This part closes the valve of a nitrogen flow controller, keeps gas from the coil, and lets the coil's field reach the plunger. Sizes are in mm above the valve block's top, on the valve's axis.

- Block: M4 threads on a 22.4 square; 2.5 dowels 25.2 apart, standing 2.5 high. Nickel ring 16×20, pinched to 0.64 against a groove edge 17.7 across.
- Inside: a jet, then spring rims and shims, all up to 15.96 across, must be clamped down at 11.24. The springs move inside 14. The plunger is 8 across and needs 0.25 clearance; its 9.6 collar must stop at 12.24.
- Core: 8.46 plug, 9.5 head resting at 31. It closes the top.
- Outside: flux washer, 10.1 bore, resting at 15. The coil housing, 27.5 across, starts at 10 with an M24×1 internal thread, tightened to 8 N·m.

Pressure is 34.5 bar, helium leakage at most 1 × 10⁻⁹ mbar·l/s, and nothing plated may touch gas. 3,000 a year.

A magnetic sleeve would lead the field past the plunger, so this one is 316L. It is turned from bar in one piece, which leaves the core's weld as its only seam.

The tube is 10 outside and 8.5 inside. Its 0.75 wall keeps the magnetic gap short. At the top it thins to a lip 0.5 thick and 2.5 long, which the weld to the core can melt through. Hoop stress there is 3.45 × 8.5/(2 × 0.5) = 29 MPa, low for 316L.

Inside, a 16 bore ends at 11.24 and clamps the stack. A 14.4 bore goes on to 12.24 and stops the plunger's collar.

The plate is 29.5 square, just enough for the 7 heads of the M4 screws. At 5.5 thick it keeps those heads 0.5 below the coil housing. The M24×1 hub above carries the solenoid.

Underneath, a recess 0.64 deep has a deeper groove from 18.3 outward. With the block's edge it pinches the ring on a band 0.3 wide.

CAD program (CadQuery, mm):

```python
"""Sleeve."""

from math import radians, tan
import cadquery as cq

M4_CLEAR = 4.5
CHAMFER = 0.3
LEAD_IN = 0.7
RELIEF = 2.5
DOWEL_PILOT = 2.35
FREE = (2.53, 3)
PLATE_DOWEL_PITCH = 25.2
SLEEVE_RING = (16, 20)
SEAL_GAP = 0.64
SEAL_PLAY = 0.3
GROOVE_W = 1
GROOVE_H = 0.3
LAND = 0.3
MOAT = SEAL_GAP + GROOVE_H  # the groove's depth from the underside; the ring's outer half lies in it unpinched
STROKE = 0.3
JET_D = 16
JET_H = 6.5
DISH_D = 14.4
SPRING_T = 0.25
SPRING_GAP = 3
PRELOAD = 0.2  # the springs are drawn flat; the sleeve pushes their rims down this far: 1.4 N on the seat
SHIM_T = 0.3  # one under and one over the rims; a pair of this mean, picked from 0.15 to 0.45, sets the preload within 0.025
COLLAR_H = 0.8
PLATE = 29.5
PLATE_T = 5.5
PLATE_D = 39
PLATE_PITCH = 22.4
HUB_NECK, HUB_TOP, SLEEVE_D, SLEEVE_BORE, SLEEVE_TOP = 22.4, 15, 10, 8.5, 31
LIP_D = 9.5
LIP_L = 2.5
SEAT_Z = SEAL_GAP + JET_H
SPRING_Z, SPIGOT_L = SEAT_Z + SHIM_T + PRELOAD, SPRING_T + SPRING_GAP
PLUNGER_Z = SPRING_Z + SPRING_T + SPIGOT_L
ROOF_Z = PLUNGER_Z + COLLAR_H + STROKE
SLEEVE_STEPS = (SLEEVE_RING[1] + SEAL_PLAY, SEAL_GAP), (JET_D, PLUNGER_Z - PRELOAD + SHIM_T), (DISH_D, ROOF_Z)
CAN_THREAD = 24


def spin(*profile):
    """Revolves (radius, z) points about z."""
    return cq.Workplane("XZ").polyline(profile).close().revolve(360, (0, 0), (0, 1))


def reamed(d, depth):
    """A blind dowel hole up from z = 0, with the pilot drill's point."""
    pilot, end = DOWEL_PILOT / 2, depth + 0.5
    return spin((0, 0), (d / 2, 0), (d / 2, depth), (pilot, depth), (pilot, end), (0, end + pilot * tan(radians(20))))


def groove(seal):
    """The groove in a recess lies outside the land."""
    d = sum(seal) / 2 + GROOVE_W + LAND
    return cq.Workplane("XY").circle((d + GROOVE_W) / 2).circle((d - GROOVE_W) / 2).extrude(MOAT)


neck, hub = HUB_NECK / 2, CAN_THREAD / 2
plate = (
    cq.Workplane("XY")
    .rect(PLATE, PLATE)
    .extrude(PLATE_T)
    .intersect(cq.Workplane("XY").circle(PLATE_D / 2).extrude(PLATE_T))
    .cut(cq.Workplane("XY").rarray(PLATE_PITCH, PLATE_PITCH, 2, 2).circle(M4_CLEAR / 2).extrude(PLATE_T))
)
body = plate.union(
    spin((0, 0), (neck, 0), (neck, PLATE_T + RELIEF), (hub, PLATE_T + RELIEF), (hub, HUB_TOP - LEAD_IN),
         (hub - LEAD_IN, HUB_TOP), (SLEEVE_D / 2, HUB_TOP), (SLEEVE_D / 2, SLEEVE_TOP - LIP_L - LEAD_IN),
         (LIP_D / 2, SLEEVE_TOP - LIP_L), (LIP_D / 2, SLEEVE_TOP), (0, SLEEVE_TOP))
)
for d, depth in SLEEVE_STEPS + ((SLEEVE_BORE, SLEEVE_TOP),):
    body = body.cut(cq.Workplane("XY").circle(d / 2).extrude(depth))
body = body.cut(
    spin((0, SEAL_GAP), (JET_D / 2 + CHAMFER, SEAL_GAP), (JET_D / 2, SEAL_GAP + LEAD_IN), (0, SEAL_GAP + LEAD_IN))
)
body = body.cut(groove(SLEEVE_RING))
for y in (-PLATE_DOWEL_PITCH / 2, PLATE_DOWEL_PITCH / 2):
    body = body.cut(reamed(*FREE).translate((0, y, 0)))

result = body
```
